A robot's wrist joint has a hollow motor shaft turning at 3,030 rpm, and the bus wires must pass through it untouched. I need the tube that shields them, 12,000 a year. It stands still relative to the joint's output.

Measure from the floor of its seat in the output flange: a 12 mm press-fit bore, 6 mm deep. A 12 mm shaft seal with grease behind it runs on the tube from 8.3 to 11.3 mm. The motor shaft surrounds it from 12 to 71.5 mm with a 12.8 mm bore. At the far end a magnetic encoder ring is glued on, with a bore of 12.09 mm, from 72.4 mm up to a stop at 74.2 mm. The wires form a 2.8 mm bundle that twists by a full turn each way and needs room to do so.

The encoder ring rules out ordinary steel, which would draw off its field. I turn the tube from 6061 tube stock, half from each end, and hard-anodise it 25 µm thick, because a seal lip rubs on it at π × 0.012 × 3,030/60 = 1.9 m/s and would soon wear through a thin decorative coat. Where the lip runs, the coat is polished to Ra 0.2 to 0.8 µm.

One outside diameter of 12.04 mm, held to js6 after coating, which adds about 0.025 mm, serves the press fit, the seal and the glued ring, so there is no step to turn and nothing for the seal to catch on. It leaves about 0.4 mm all round to the spinning shaft. The bore is 10 mm. That leaves a 1 mm wall and gives the 2.8 mm bundle room to wind up without jamming.

The length is 74.2 mm, from the seat's floor to the encoder ring's stop, so the tube itself sets the ring's height. All edges have 0.3 mm chamfers, for the wires. They are too short to lead the seal lip on, which takes about 1 mm a side, the whole wall. So the tube goes through the seal with a greased, tapered plug in its far end, no thicker than the tube, which is pulled out at the top. Plug and lip leave grease on that end, so it is wiped clean with a cloth damp with alcohol before the encoder ring is glued on.

The model, in FreeCAD:

```python
"""Wrist cable tube. Its axis is z, with the encoder ring's end up; the floor of its seat in the output flange is at z = -49, not at 0."""

import FreeCAD as App
import Part
from FreeCAD import Vector

PRESS = 0.01
STAR_T = 1.5
LINING_T = 0.5
CLUTCH_PLATE_T = 0.8
CLUTCH_SPRING_H = 1
CLUTCH_NUT_H = 2


class Joint:
    """The heights of a module's parts, stacked up from the output end."""

    def __init__(j):
        j.z_bearing = j.z_spline + j.spline_h
        j.z_hat = j.z_bearing + j.roller_h
        j.z_seat = j.z_hat + j.hat_t
        j.z_front = j.z_seat + j.seal_h + 1.5
        j.z_stack = j.z_front + j.ball_h + 2
        j.z_rear = j.z_stack + j.stack_h + 2
        j.z_lip = j.z_rear + j.ball_h + j.preload_h
        j.z_deck = j.z_lip + 1.5
        j.z_clutch = j.z_deck + 0.5
        j.z_star = j.z_clutch + CLUTCH_PLATE_T + LINING_T
        j.z_spring = j.z_star + STAR_T + LINING_T + CLUTCH_PLATE_T
        j.z_nut = j.z_spring + CLUTCH_SPRING_H
        j.z_thread_top = j.z_nut + CLUTCH_NUT_H
        j.z_shaft_top = j.z_thread_top + 2.2
        j.z_rings = j.z_shaft_top + 3.2


class Small(Joint):
    z_spline, spline_h = -43, 6  # size 14 gear
    roller_h, hat_t = 12, 2.5
    seal_h, ball_h, preload_h = 3, 5, 1.2
    stack_h = 14
    tube_r, tube_bore_r = 6, 5


SMALL = Small()


def ring(inner, outer, z, height, edge):
    base = Vector(0, 0, z)
    body = Part.makeCylinder(outer, height, base).cut(Part.makeCylinder(inner, height, base))
    rims = [e for e in body.Edges if isinstance(e.Curve, Part.Circle)]
    return body.makeChamfer(edge, rims)


def tube(j):
    return ring(j.tube_bore_r, j.tube_r + 2 * PRESS, j.z_spline - 6, j.z_rings - j.z_spline + 5.5, 0.3)


result = tube(SMALL)
Part.show(result)
```
